Titrant leaves a burette through this tube, from the outlet valve to the dispensing tip. The datum is the burette's vertical axis at the height of the outlet.

The valve's socket has its floor 27 mm out from the axis and grips a 4 mm tube on a 3.9 mm land. A ferrule closes round the tube at 49 mm. Further out it runs inside a protective elbow of 5 mm bore, which bends downwards on a centre-line radius of 18 mm to a vertical line 139 mm out. The tip is of FEP and will be joined for good; the floor of its 3.9 mm socket is 27.8 mm below the datum.

Up to 1.7 ml/s flows at 1 bar, and a stalled pump can give 5 bar. Users want to see air bubbles, and little reagent should stay in the line. It carries dilute acid, alkali and ethanol, and is steamed at 121 °C. 2,000 a year.

FEP bears the reagents and the steam, lets bubbles show, and can be fused to the FEP tip. Extruded tube is cut to length and bent hot, so there is no joint between valve and tip.

The outside is 4 mm for the two sockets and the ferrule. That leaves the wall to choose, and I take 0.75 mm. At 5 bar the hoop stress is highest at the bore, 0.5 x (2² + 1.25²) / (2² - 1.25²) = 1.1 MPa, and the wall is stiff enough to be pushed home and to take the ferrule. The bore of 2.5 mm carries 1.7 ml/s at 0.35 m/s, with hardly any loss of pressure.

From the valve it runs straight for 94 mm, turns through 90° on the elbow's 18 mm radius, and goes on straight for 9.8 mm into the tip. The whole length is 132 mm and holds 0.65 ml.

The model, in CadQuery:

```python
"""Discharge tube. The origin is on its centre line where the bend starts, 121 mm out from the burette's axis; the valve lies toward +Y, and Z is up."""

import cadquery as cq

BLOCK_R = 19
POCKET = 11.5
SEAT_H = 1.5
OUTLET_SOCKET = 18
TUBE_D = 4
TUBE_WALL = 0.75
ELBOW_R = 18
REACH = 139
DROP = 24
TIP_SOCKET = 3.8
SPOUT_FLOOR = BLOCK_R - POCKET
OUTLET_Y = SPOUT_FLOOR + SEAT_H
TUBE_RUN = REACH - ELBOW_R - OUTLET_Y - OUTLET_SOCKET
d = TUBE_D
wall = TUBE_WALL
run = TUBE_RUN
drop = DROP + TIP_SOCKET

path = (
    cq.Workplane("YZ")
    .moveTo(run, 0)
    .lineTo(0, 0)
    .tangentArcPoint((-ELBOW_R, -ELBOW_R))
    .lineTo(-ELBOW_R, -drop)
)

result = (
    cq.Workplane("XZ", origin=(0, run, 0))
    .circle(d / 2)
    .circle(d / 2 - wall)
    .sweep(path)
)
```
